The base carries a robot arm on a mounting plate. Heights are from its underside, positions from the vertical axis.

- Plate: M16 threads on a 256 mm square; two 12 mm dowels, 10 proud, 142 ahead and 84 to each side.
- Reducer output, facing down at 189: 150 mm spigot, nine M10 threads on a 118 circle, an 8 mm dowel 59 ahead. Its 222 mm case turns, below a turntable at 262.
- Cable tube, seated at 180: 55 mm spigot, 85 mm flange, four M4 on 72.
- Connector panel, 180 behind, centred at 102: 158 × 156, six M5 within 144 × 140. Cables pass behind it.
- Swing stop at 192, 153 behind: 170 × 48, two M12 144 apart.
- Cable clamp, hung under the reducer's deck, 88 behind: M8 stud.
- Gauge pin for the arm's zero, from behind at 248: 8 mm, through to the turntable.
- Earth: two M5 screws on the back at 12, 40 to the right and 10 to the left.
- Grease: 2 mm O-rings seal the reducer's face, inside its screws, and the tube's spigot.

Loads: 2,100 N m tilting, 1,225 N m turning, 1,600 N weight. Dusty workshop; 300 a year.

The base must be stiff, hollow for cables and open at the back. At 300 a year that suits a sand casting in iron, with one core for the cone and the panel's window.

- The cone is 308 mm wide at the foot and about 250 at the top, with a wall of about 9 mm. Tilting along a diagonal loads the worst anchor screw with only 2,100 / (2 × 0.181) = 5.8 kN.
- The deck is 23 mm thick under the reducer. Its nine screws enter from below, where spot faces give their heads a flat seat.
- A collar rises to 258, 4 mm under the turntable, and shields the turning case.
- The reducer's spigot centres in a 150 mm seat. Its dowel enters a slot that points at the axis, so it only sets the angle.
- One foot dowel has a round hole and the other a slot, so their spacing need not be exact.
- The window is 128 × 122 mm, inside the panel's screws.

The part in CadQuery (millimetres):

```python
"""Base."""

import math
import cadquery as cq

DRAFT = 1.5
LEAD_IN = 0.5
EDGE_BREAK = 0.5  # round a casting's machined face, where a hand meets it
DRILL_POINT = 140
PITCH = {4: 0.7, 5: 0.8, 12: 1.75}
CLEARANCE = {10: 11, 16: 18}
CORD_D, CORD_WIDE, CORD_DEEP = 2, 1.6, 2.7  # an O-ring, and the step at a bore's mouth that squeezes it 20 %
PIN_D, PIN_LONG = 8, 16
PIN_FLOAT = 1  # of a dowel, each way along a slot that points at the pilot or at the other dowel
UNIT_OUT_D, UNIT_OUT_PCD, UNIT_OUT_M, UNIT_OUT_COUNT, UNIT_PIN_AT = 150, 118, 10, 9, 59
FOOT_SIDE, FOOT_THICK, FOOT_CORNER = 316, 20, 30
FOOT_BOLTS, FOOT_M, FOOT_SPOT, FOOT_SEAT = 256, 16, 34, 18
FOOT_DOWEL, FOOT_DOWEL_AT = 12, (142, 84)
BASE_OUTSIDE = [(0, 0), (154, 0), (125, 194, 4), (121, 197, 2), (119.8, 258, 2), (114.5, 258, 1), (112.5, 192, 4), (0, 192)]
BASE_ROOM = [(0, 0), (141, 0), (140, 30), (120, 166, 12), (0, 166)]
DECK_UNDER, DECK_TOP, DECK_SEAT = 169, 192, 189
DECK_WELL, DECK_WELL_FLOOR, DECK_FACE_RING, DECK_SPOT = 86, 180, 95, 20
BOX_BACK, BOX_WIDE, BOX_HIGH, BOX_CORNER, BOX_DRAFT = -180, 172, 188, 8, 1
BOX_WINDOW, BOX_MIDDLE = (128, 122), 102
TUBE_D, TUBE_PCD, TUBE_M = 55, 72, 4
STOP_X, STOP_LONG, STOP_WIDE, STOP_CORNER, STOP_M, STOP_SCREWS = -153, 170, 48, 6, 12, 144
SWING_ZERO_D, SWING_ZERO_Z = 8, 248  # a gauge pin goes through the collar into the turntable
PANEL_M, PANEL_SCREWS = 5, (144, 140)
EARTH_M, EARTH_BASE = 5, [(-40, 12), (10, 12)]
HOLDER_M = 8
BASE_CLAMP_X = -88
ROOM_TOP = BASE_ROOM[-1][1]
COLLAR = BASE_OUTSIDE[3][0]


def upward(z):
    return cq.Plane((0, 0, z), (1, 0, 0), (0, 0, 1))


def downward(z):
    """A plane that looks down; its y runs along -y."""
    return cq.Plane((0, 0, z), (1, 0, 0), (0, 0, -1))


def backward(x, z=0):
    """A plane that looks back; its x runs along y and its y runs down."""
    return cq.Plane((x, 0, z), (0, 1, 0), (-1, 0, 0))


def outline(points):
    """A polygon through (u, v) or (u, v, corner radius)."""
    wire = cq.Wire.makePolygon([cq.Vector(p[0], p[1], 0) for p in points], close=True)
    sketch = cq.Sketch().face(wire)
    for u, v, radius in (p for p in points if len(p) == 3):
        corner = cq.selectors.NearestToPointSelector((u, v, 0))
        sketch = sketch.vertices(corner).fillet(radius).reset()
    return sketch


def turned(points):
    """Revolves (radius, height) points about the z axis."""
    return cq.Workplane("XZ").placeSketch(outline(points)).revolve(360, (0, 0, 0), (0, 1, 0))


def rounded(wide, high, corner):
    return cq.Sketch().rect(wide, high).vertices().fillet(corner).reset()


def drilled(plane, spots, d, depth, core, drill):
    """Blind holes of diameter d, with the core drill's hole and point below."""
    r, core = d / 2, core / 2
    tip = drill + core / math.tan(math.radians(DRILL_POINT / 2))
    cutter = turned([(0, 0), (r, 0), (r, -depth), (core, -depth), (core, -drill), (0, -tip)]).val()
    return cq.Workplane(plane).pushPoints(spots).eachpoint(lambda loc: cutter.moved(loc), True)


def tapped(plane, spots, m, depth):
    pitch = PITCH[m]
    return drilled(plane, spots, m, depth, round(m - pitch + 0.01, 1), depth + 3 * pitch)


# the casting's outside
reach = -BOX_BACK + BOX_HIGH * math.tan(math.radians(BOX_DRAFT)) + 2.5
box = (
    cq.Workplane("XY", origin=(-reach / 2, 0, 0))
    .placeSketch(rounded(reach, BOX_WIDE + 2 * BOX_CORNER, BOX_CORNER))
    .extrude(BOX_HIGH, taper=BOX_DRAFT)
    .faces(">Z").edges().fillet(4)
)
foot = (
    cq.Workplane("XY")
    .placeSketch(rounded(FOOT_SIDE, FOOT_SIDE, FOOT_CORNER))
    .extrude(FOOT_THICK, taper=DRAFT)
    .faces(">Z").edges().fillet(3)
)
stop_pad = (
    cq.Workplane("XY", origin=(STOP_X, 0, BOX_HIGH))
    .placeSketch(rounded(STOP_WIDE, STOP_LONG, STOP_CORNER))
    .extrude(DECK_TOP - BOX_HIGH, taper=DRAFT)
)

# the seams that the box and the foot make with the body
box_seam = cq.selectors.BoxSelector((-130, -95, -1), (-80, 95, BOX_HIGH + 1), boundingbox=True)
foot_seam = (
    cq.selectors.BoxSelector((-159, -153, -1), (153, 153, FOOT_THICK + 1), boundingbox=True)
    - cq.selectors.ParallelDirSelector(cq.Vector(0, 1, 0))
)
base = turned(BASE_OUTSIDE).union(box).edges(box_seam).fillet(3)
base = base.union(foot).edges(foot_seam).fillet(2.5)
base = base.union(stop_pad)

# the machined back
base = base.cut(cq.Workplane("XY", origin=(BOX_BACK - 50, 0, 100)).box(100, 500, 500))
base = base.faces("<Z or <X").edges().chamfer(EDGE_BREAK)

# the room inside, and its window
window = (
    cq.Workplane(backward(0, BOX_MIDDLE))
    .placeSketch(rounded(*BOX_WINDOW, BOX_CORNER))
    .extrude(-BOX_BACK)
)
window_seam = cq.selectors.BoxSelector((-142, -66, 39), (-90, 66, 165), boundingbox=True)
room = turned(BASE_ROOM).union(window).edges(window_seam).fillet(5)
base = base.cut(room)

# the reducer's seat, the well and the tube's seat
seat_r = UNIT_OUT_D / 2
ring_r = DECK_FACE_RING / 2 + CORD_D
ring_z = DECK_SEAT - CORD_WIDE
well_r = DECK_WELL / 2
tube_r = TUBE_D / 2
seal_r = tube_r + CORD_WIDE
base = base.cut(turned([
    (0, DECK_TOP),
    (seat_r + LEAD_IN, DECK_TOP),
    (seat_r, DECK_TOP - LEAD_IN),
    (seat_r, DECK_SEAT),
    (ring_r, DECK_SEAT),
    (ring_r, ring_z),
    (well_r, ring_z),
    (well_r, DECK_WELL_FLOOR),
    (seal_r + LEAD_IN, DECK_WELL_FLOOR),
    (seal_r, DECK_WELL_FLOOR - LEAD_IN),
    (seal_r, DECK_WELL_FLOOR - CORD_DEEP),
    (tube_r, DECK_WELL_FLOOR - CORD_DEEP),
    (tube_r, ROOM_TOP),
    (0, ROOM_TOP),
]))

# anchors
base = (
    base.copyWorkplane(cq.Workplane(upward(FOOT_THICK)))
    .rarray(FOOT_BOLTS, FOOT_BOLTS, 2, 2)
    .cboreHole(CLEARANCE[FOOT_M], FOOT_SPOT, FOOT_THICK - FOOT_SEAT, FOOT_THICK)
)

# the foot's dowel and slot
dowel_x, dowel_y = FOOT_DOWEL_AT
base = base.cut(drilled(downward(0), [(dowel_x, -dowel_y)], FOOT_DOWEL, FOOT_DOWEL, FOOT_DOWEL - 0.2, FOOT_DOWEL + 1.5))
base = (
    base.copyWorkplane(cq.Workplane("XY", origin=(dowel_x, -dowel_y, 0)))
    .slot2D(FOOT_DOWEL + 2 * PIN_FLOAT, FOOT_DOWEL, 90)
    .cutBlind(FOOT_DOWEL)
)

# clamp
base = (
    base.copyWorkplane(cq.Workplane(upward(DECK_TOP)))
    .pushPoints([(BASE_CLAMP_X, 0)])
    .hole(HOLDER_M, DECK_TOP - ROOM_TOP)
)

# carrier, with its screws' seats under the deck
base = (
    base.copyWorkplane(cq.Workplane(downward(ROOM_TOP)))
    .polarArray(UNIT_OUT_PCD / 2, 180 / UNIT_OUT_COUNT, 360, UNIT_OUT_COUNT)
    .cboreHole(CLEARANCE[UNIT_OUT_M], DECK_SPOT, DECK_UNDER - ROOM_TOP, DECK_SEAT - ROOM_TOP)
)

# the slot that takes the reducer's dowel
base = (
    base.copyWorkplane(cq.Workplane("XY", origin=(UNIT_PIN_AT, 0, DECK_SEAT)))
    .slot2D(PIN_D + 2 * PIN_FLOAT, PIN_D)
    .cutBlind(-(PIN_LONG / 2 + LEAD_IN))
)

# zero
base = (
    base.copyWorkplane(cq.Workplane(backward(-COLLAR, SWING_ZERO_Z)))
    .pushPoints([(0, 0)])
    .hole(SWING_ZERO_D, SWING_ZERO_D)
)

# tapped holes for the tube, the panel, the stop and the earth
tube_at = TUBE_PCD / 2 * math.cos(math.radians(45))
tube_spots = [(i * tube_at, j * tube_at) for i in (-1, 1) for j in (-1, 1)]
panel_spots = [(i * PANEL_SCREWS[0] / 2, j * PANEL_SCREWS[1] / 2) for i in (-1, 1) for j in (-1, 0, 1)]
stop_spots = [(STOP_X, -STOP_SCREWS / 2), (STOP_X, STOP_SCREWS / 2)]
base = (
    base.cut(tapped(upward(DECK_WELL_FLOOR), tube_spots, TUBE_M, 8))
    .cut(tapped(backward(BOX_BACK, BOX_MIDDLE), panel_spots, PANEL_M, 10))
    .cut(tapped(upward(DECK_TOP), stop_spots, STOP_M, 21))
    .cut(tapped(backward(BOX_BACK), [(y, -z) for y, z in EARTH_BASE], EARTH_M, 10))
)

result = base
```
